Between the two plates of a robot's limb, 40 mm apart, a gear motor must be held so that its bevel pinion stays in mesh, although the teeth push it sideways with about 1 kN at the peak and the motor's own shaft must not carry that load. The motor has a 21.92 mm pilot 2.5 mm long and four M3 threads at 45° on a 32 mm circle; the pinion's 16 mm hub turns in two drawn-cup needle bearings, 22 mm outside and 12 mm long. Both plates have M4 screw holes 4.5 and 23.5 mm from the motor's face and a 4 mm dowel at 14 mm, all 22 mm to each side of the motor's axis; forty a year are needed, for muddy ground.

What matters is one axis shared by motor and pinion, set firmly to the plates. I mill a block of 6061, 40 × 54 × 28 mm, that exactly fills the gap.

A single bore of 21.96 mm runs right through. It grips the needle bearings by 0.04 mm and lets the motor's pilot slide in, so both are in line from one cut. The 28 mm depth holds the 2.5 mm pilot and 24 mm of bearings, with 1.5 mm to spare. The bearings take the tooth load next to the pinion.

The motor's screws go in from the pinion side. Their heads sink 20 mm in 6 mm pockets, which leaves an 8 mm web, so an M3 × 12 screw reaches 4 mm into the motor. Each side has four M4 threads 10 mm deep. Two 4 mm holes run across the whole block and take the dowels of both plates, which keeps the plates in line as well.

CAD program (FreeCAD, mm):

```python
"""Motor bracket. Spans the gap along x. One bore takes the motor's pilot at z = 0, and two needle bearings that keep the tooth load off its shaft."""

import math
import FreeCAD as App
import Part
from FreeCAD import Vector

CLEAR = {2.5: 2.7, 3: 3.4, 4: 4.5, 5: 5.5, 6: 6.6}  # clearance holes
THREAD = {2.5: 0.45, 3: 0.5, 4: 0.7, 5: 0.8, 6: 1, 8: 1}  # thread pitches: coarse, but fine for M8
LEAD_IN = 0.5  # chamfer on both mouths of the bore
NEEDLE_GRIP = 0.04
DOWEL = (4, 10)
NEEDLE_BEARING_OD = 22  # outside diameter, once pressed in
GAP = 40
BLOCK_H = 54
BLOCK_SCREWS = 44
BRACKET_T, BRACKET_WEB, BRACKET_SCREWS, BRACKET_DOWEL, HEAD_ROOM = 28, 8, (4.5, 23.5), 14, 6
MOTOR_PCD = 32


def polar(r, angle):
    return (r * math.cos(math.radians(angle)), r * math.sin(math.radians(angle)))


def tapped(d, depth):
    """Room of a blind thread below z = 0, with its core hole and the drill's point."""
    core, floor = (d - THREAD[d]) / 2, depth + 3 * THREAD[d]
    thread = Part.makeCylinder(d / 2, depth, Vector(0, 0, -depth))
    hole = Part.makeCylinder(core, floor - depth, Vector(0, 0, -floor))
    point = Part.makeCone(0, core, 0.6 * core, Vector(0, 0, -floor - 0.6 * core))
    return thread.multiFuse([hole, point]).removeSplitter()


def facing(at, way):
    return App.Placement(Vector(*at), App.Rotation(Vector(0, 0, 1), Vector(*way)))


MOTOR_SPOTS = [polar(MOTOR_PCD / 2, a) for a in (45, 135, 225, 315)]


def block_edges(*heights):
    return [facing((way * GAP / 2, y, z), (way, 0, 0)) for way in (-1, 1) for y in (-BLOCK_SCREWS / 2, BLOCK_SCREWS / 2) for z in heights]


bracket = Part.makeBox(GAP, BLOCK_H, BRACKET_T, Vector(-GAP / 2, -BLOCK_H / 2, 0))
bracket = bracket.cut(Part.makeCylinder((NEEDLE_BEARING_OD - NEEDLE_GRIP) / 2, BRACKET_T))
bracket = bracket.makeChamfer(LEAD_IN, [e for e in bracket.Edges if isinstance(e.Curve, Part.Circle)])

for x, y in MOTOR_SPOTS:
    bracket = bracket.cut(Part.makeCylinder(CLEAR[3] / 2, BRACKET_T, Vector(x, y, 0)))
    bracket = bracket.cut(Part.makeCylinder(HEAD_ROOM / 2, BRACKET_T - BRACKET_WEB, Vector(x, y, BRACKET_WEB)))

screw_room = tapped(4, 10)
for place in block_edges(*BRACKET_SCREWS):
    bracket = bracket.cut(screw_room.transformed(place.toMatrix()))

dowel_hole = Part.makeCylinder(DOWEL[0] / 2, GAP, Vector(0, 0, -GAP))  # one hole for the dowels of both plates
for place in block_edges(BRACKET_DOWEL)[:2]:
    bracket = bracket.cut(dowel_hole.transformed(place.toMatrix()))

result = bracket
Part.show(result)
```
